A welding carriage gets its 24 V from a small mains box that stands on the workshop floor. The box has a folded base with floor, front and back; this part closes the rest. Measure from the middle of the base's lower front edge, in mm.

- The base is 77.6 wide, 150 long and 66.3 high.
- M3 nuts sit in both its sides, 7.5 and 142.5 from the front, at heights of 8 and 55.
- A 25 W power module, 78 long and 28 high, stands on the floor, centred 75 from the front. Its heat must get out.
- A carrying handle with two M5 screws, 112 apart, goes on top in the middle. The box weighs less than 1 kg.
- 230 V inside: no finger may reach in, and the part needs its own earth connection for an M4 ring terminal, clear of the module.
- Dust, spatter and kicks. 400 a year.

Top and both sides in one piece need only two folds, and the whole cover lifts off for service. It is DC01 sheet, 1.2 mm thick, laser-cut and powder-coated.

Folded to 80.6 mm outside, it is 78.2 mm inside, which gives 0.3 mm a side over the base before coating. At 80 mm it would be exactly the width of the base and wouldn't slip over: powder coat of about 0.08 mm on each inner face would leave it 0.16 mm too tight, and any coat on the base would add to that. With the same coat on both parts, 0.14 mm a side remains. At 68 mm high, its top clears the base's walls by 0.5 mm. Eight 3.4 mm holes match the nuts.

Each side has nine upright vents, 3 x 30 mm, at a pitch of 9 mm. They span 37.5 to 112.5 mm from the front and 17 to 47 mm up, beside and above the module, so warm air leaves on both sides. At 3 mm wide they keep fingers out.

The handle's screws go into M5 clinch nuts, since 1.2 mm sheet is too thin to tap. A 4.5 mm hole for the earth screw lies 122 mm from the front, behind the last vent, with the coating masked there for bare contact.

CAD program (CadQuery, mm):

```python
"""Supply cover."""

import cadquery as cq

SIDES = (-1, 1)
CLEAR = {2.5: 2.9, 3: 3.4, 4: 4.5, 5: 5.5, 6: 6.6, 8: 8.5}
CLINCH = {3: (4.2, 6.3, 1.5), 4: (5.4, 7.9, 2), 5: (6.4, 8.7, 2)}  # self-clinching nuts: hole, body, height
HANDLE_PITCH = 112
SUPPLY_T = 1.2
FLANGE_SCREW = 7.5
SUPPLY_W = 80.6  # slips over the base with 0.3 a side, before coating
SUPPLY_D = 150
SUPPLY_H = 68
SUPPLY_SCREWS = [(y, z) for y in (FLANGE_SCREW, SUPPLY_D - FLANGE_SCREW) for z in (8, 55)]
COVER_EARTH_AT = (122, 45)
VENTS, VENT_PITCH, VENT = 9, 9, (3, 30)


def rounded_block(w, h, r):
    """A block as deep as the cover, with its two long top edges rounded."""
    return (
        cq.Workplane("XY")
        .box(w, SUPPLY_D, h, centered=(True, False, False))
        .edges("|Y and >Z")
        .fillet(r)
    )


SUPPLY_HANDLE_SCREWS = [(0, SUPPLY_D / 2 + s * HANDLE_PITCH / 2) for s in SIDES]

cover = rounded_block(SUPPLY_W, SUPPLY_H, 2 * SUPPLY_T).cut(
    rounded_block(SUPPLY_W - 2 * SUPPLY_T, SUPPLY_H - SUPPLY_T, SUPPLY_T)
)

vents = (
    cq.Workplane("YZ")
    .center(SUPPLY_D / 2, SUPPLY_H / 2 - 2)
    .rarray(VENT_PITCH, 1, VENTS, 1)
    .slot2D(VENT[1], VENT[0], 90)
    .extrude(SUPPLY_W, both=True)
)
screws = (
    cq.Workplane("YZ")
    .pushPoints(SUPPLY_SCREWS)
    .circle(CLEAR[3] / 2)
    .extrude(SUPPLY_W, both=True)
)
earth = (
    cq.Workplane("YZ", origin=(SUPPLY_W / 2, 0, 0))
    .pushPoints([COVER_EARTH_AT])
    .circle(CLEAR[4] / 2)
    .extrude(2 * SUPPLY_T, both=True)
)
handle_screws = (
    cq.Workplane("XY", origin=(0, 0, SUPPLY_H))
    .pushPoints(SUPPLY_HANDLE_SCREWS)
    .circle(CLINCH[5][0] / 2)
    .extrude(2 * SUPPLY_T, both=True)
)

result = cover.cut(vents).cut(screws).cut(earth).cut(handle_screws)
```
